- We need 300 a year of the rod that the operator holds to wind a tailstock's crank, one per crank.
- Datum: the outer face of the crank arm. The arm is 3 mm thick, with an 8.4 mm hole for the rod.
- Two bought M8 nuts clamp the arm: a thin one, 4 mm high, on the outer face and one 6.5 mm high behind.
- A braided hose, 7 mm bore and 22 mm long, is stretched over the rod from its free end up to the thin nut.
- Three fingers, about 60 mm across, must fit between the thin nut and the free end.
- A careless pull of 100 N across the very end must not bend it. The arm itself stands only about 7 N m of twist.
- Turned slowly by wet, oily hands, among coolant and chips.

A pull at the free end bends the rod most where it leaves the thin nut, and there the section is only the thread's core, 6.47 mm across. The rod stands 67 mm out from the arm, 63 mm of it beyond the nut. So 100 x 63 = 6,300 N mm, which makes about 237 N/mm². Plain S235 steel would be at its yield; C45, at about 340, has some margin.

Those 63 mm take three fingers. A longer rod would overload the arm, which already sees 100 x 68.5 mm = 6.9 N m of twist.

It is turned from 8 mm bar and threaded at one end for 17 mm. Nuts and arm take up 13.5 mm, and 3 mm of thread is left beyond the thin nut, so that it does not jam on the run-out.

The 0.8 mm chamfer brings the free end down to 6.4 mm, which enters the 7 mm hose. Some 41 mm of rod stays bare under wet hands, so it is zinc plated.

CAD program (OpenSCAD, mm):

```openscad
// Handle.

$fn = 96;

handle_d = 8;
handle_l = 67;
handle_edge = 0.8;
stub_l = 10;

// A cylinder standing on z = 0 with both end edges chamfered.
module chamfered_rod(d, l, edge) {
    r = d / 2;
    rotate_extrude()
        polygon([
            [0, 0],
            [r - edge, 0],
            [r, edge],
            [r, l - edge],
            [r - edge, l],
            [0, l]
        ]);
}

translate([0, 0, -stub_l])  // this end is threaded M8
    chamfered_rod(handle_d, stub_l + handle_l, handle_edge);
```
